A hydraulic motor turns the turret of a demolition robot through a pinion that hangs below the turret's floor. The motor needs a rigid seat on that floor.

Datum: the pinion's axis at the floor's top.
- The motor's flange face must lie 20 mm above the floor.
- Flange SAE A: pilot 82.55 mm, two M12 screws 106.4 mm apart on a line along the turret's rim. The flange is 14 mm thick, its middle has a radius of 47 mm, and the screws are 30 mm long.
- The pinion, 76 mm over its teeth, goes in from above.
- The pinion's teeth press sideways with up to 11.7 kN, 56 mm below the flange.
- The floor ends 48.5 mm outward of the axis; a sheet cover stands at 65 mm.
- 150 are needed yearly.

Gear mesh depends on where the pilot bore sits, so the seat must become one piece with the floor before that bore is finished. It is laser-cut from 20 mm S355, welded on, and then bored to 82.6 mm in line with the floor. That leaves 0.05 mm on the pilot and lets the pinion through.

The tooth force tilts the flange with 11.7 kN × 56 mm = 655 Nm. Even if it tips over its short side, 47 mm from the screws' line, each M12 carries 7 kN. The screws reach 16 mm into the plate, so it is tapped directly and needs no nuts under the floor.

The outline follows the flange. A middle radius of 56 mm leaves about 15 mm of land round the bore and stays inside the cover; end radii of 22 mm leave 16 mm round the outer side of each thread. Toward the bore the flange's own pitch leaves 5.9 mm. A 0.5 mm chamfer leads the pilot in.

CAD program (build123d, mm):

```python
"""Slew motor seat."""

import math
from functools import cache
from build123d import *

SAE_A_PILOT = 82.55
SAE_A_BOLTS = 106.4
LEAD_IN = 0.5
MOTOR_SEAT_T = 20
MOTOR_BORE = SAE_A_PILOT + 0.05


def outline(*circles):
    """A face whose edge runs round circles (x, y, r) on their common tangents: left round r > 0, right round r < 0."""
    runs = []
    for (x0, y0, r0), (x1, y1, r1) in zip(circles, circles[1:] + circles[:1]):
        turn = math.atan2(y1 - y0, x1 - x0) - math.asin((r1 - r0) / math.hypot(x1 - x0, y1 - y0))
        out = Vector(math.sin(turn), -math.cos(turn))
        runs.append((Vector(x0, y0) + out * r0, Vector(x1, y1) + out * r1))
    edges = []
    for (a, b), (c, _) in zip(runs, runs[1:] + runs[:1]):
        edges.append(Edge.make_line(a, b))
        if (c - b).length > 1e-6:
            edges.append(Edge.make_tangent_arc(b, b - a, c))
    face = Face(Wire(edges))
    return face if face.normal_at().Z > 0 else -face


def rims(part, d):
    """The round edges of a diameter, from the lowest up."""
    return part.edges().filter_by(GeomType.CIRCLE).filter_by(lambda e: abs(2 * e.radius - d) < 0.01).sort_by(Axis.Z)


@cache
def make_slew_motor_seat():
    with BuildPart() as plate:
        with BuildSketch():
            add(outline((SAE_A_BOLTS / 2, 0, 22), (0, 0, 56), (-SAE_A_BOLTS / 2, 0, 22), (0, 0, 56)))
            Circle(MOTOR_BORE / 2, mode=Mode.SUBTRACT)
            with GridLocations(SAE_A_BOLTS, 0, 2, 1):
                Circle(6, mode=Mode.SUBTRACT)
        extrude(amount=MOTOR_SEAT_T)
        chamfer(rims(plate, MOTOR_BORE)[-1], LEAD_IN)
    return plate.part


result = make_slew_motor_seat()
```
